Installers tighten this screw to 2.5 N m to clamp a conductor in a breaker. It turns in place and draws a clamp toward its head. 4,000,000 a year.

Datum: the underside of the head. Depths run toward the tip.
- Terminal plate: the tip bears on it at depth 14.0.
- Clamp: an M5 thread through 4 mm of steel, at depth 9.7 to 13.7 when open. It travels 8 mm toward the head.
- Case rib from depth 0.2 to 1.3 with a 5.5 mm hole: takes the driver's push.
- In front of the datum, a second rib from 2.7 to 4.7 with a 7.0 mm hole keeps the screw from falling out. The pocket between the ribs is 9.4 mm high.
- The case's front face is 7.3 mm in front. A test finger enters about 2.6 mm and must not touch the screw.

Drivers: size 2 cross bit and a flat blade 1 mm thick.

At 2.5 N m an M5 thread pulls about 2.5 / (0.2 × 0.005) = 2.5 kN, or 176 MPa over its 14.2 mm². That is modest, but the recess and tip see rough use. So the screw is headed from boron steel, its thread rolled, then hardened and zinc-plated.

The shank is 14 mm long, so its tip meets the plate while the head still stands 0.2 mm clear of the rib behind it. The thread starts 1.5 mm below the head, and the clamp can use its whole travel.

The head has two steps. A 9 mm flange, 2.4 mm thick, is trapped behind the front rib with 0.3 mm of play. A 6.6 mm crown rises 1 mm more into the rib's 7 mm hole and brings the recess nearer the driver. The top still lies 3.9 mm behind the case's face, 3.6 mm with the play taken up.

The cross is 2.5 mm deep; a slot 1.2 mm wide and 1.4 mm deep takes the blade.

The part in build123d (millimetres):

```python
"""Terminal screw."""

from build123d import *

SCREW_D, PITCH, SCREW_L, HEAD_D, HEAD_H, CROWN_D, CROWN_H = 5, 0.8, 14, 9, 3.4, 6.6, 1
CROSS_L, CROSS_W, CROSS_DEPTH, CROSS_CONE, SLOT_W, SLOT_DEPTH = 5, 1.1, 2.5, (2.3, 3), 1.2, 1.4  # ISO 4757 size 2 bit, 1 mm blade


def profile(corners):
    """A polygon from corners (x, y) or (x, y, radius)."""
    with BuildSketch() as sketch:
        with BuildLine():
            Polyline([c[:2] for c in corners], close=True)
        make_face()
        for x, y, radius in [c for c in corners if c[2:] and c[2]]:
            fillet(sketch.vertices().sort_by_distance((x, y))[0], radius)
    return sketch.sketch


def screw_blank(shank=SCREW_D):
    rim, (foot, mouth) = HEAD_H - CROWN_H, CROSS_CONE
    with BuildPart() as blank:
        with BuildSketch(Plane.XZ):
            add(profile([(0, -SCREW_L), (shank / 2, -SCREW_L), (shank / 2, -1.3), (SCREW_D / 2, -PITCH), (SCREW_D / 2, 0, 0.2),
                         (HEAD_D / 2, 0, 0.3), (HEAD_D / 2, rim, 0.3), (CROWN_D / 2, rim, 0.2), (CROWN_D / 2, HEAD_H, 0.6),
                         (mouth / 2, HEAD_H), (foot / 2, HEAD_H - CROSS_DEPTH), (0, HEAD_H - CROSS_DEPTH - 0.4)]))
        revolve(axis=Axis.Z)
    return blank.part


with BuildPart() as screw:
    add(screw_blank())
    with BuildSketch(Plane.XY.offset(HEAD_H)):  # the wings round the recess's cone end square
        Rectangle(CROSS_L, CROSS_W)
        Rectangle(CROSS_W, CROSS_L)
    extrude(amount=-CROSS_DEPTH, mode=Mode.SUBTRACT)
    with Locations((0, 0, HEAD_H)):
        Box(HEAD_D, SLOT_W, 2 * SLOT_DEPTH, mode=Mode.SUBTRACT)

result = screw.part
```
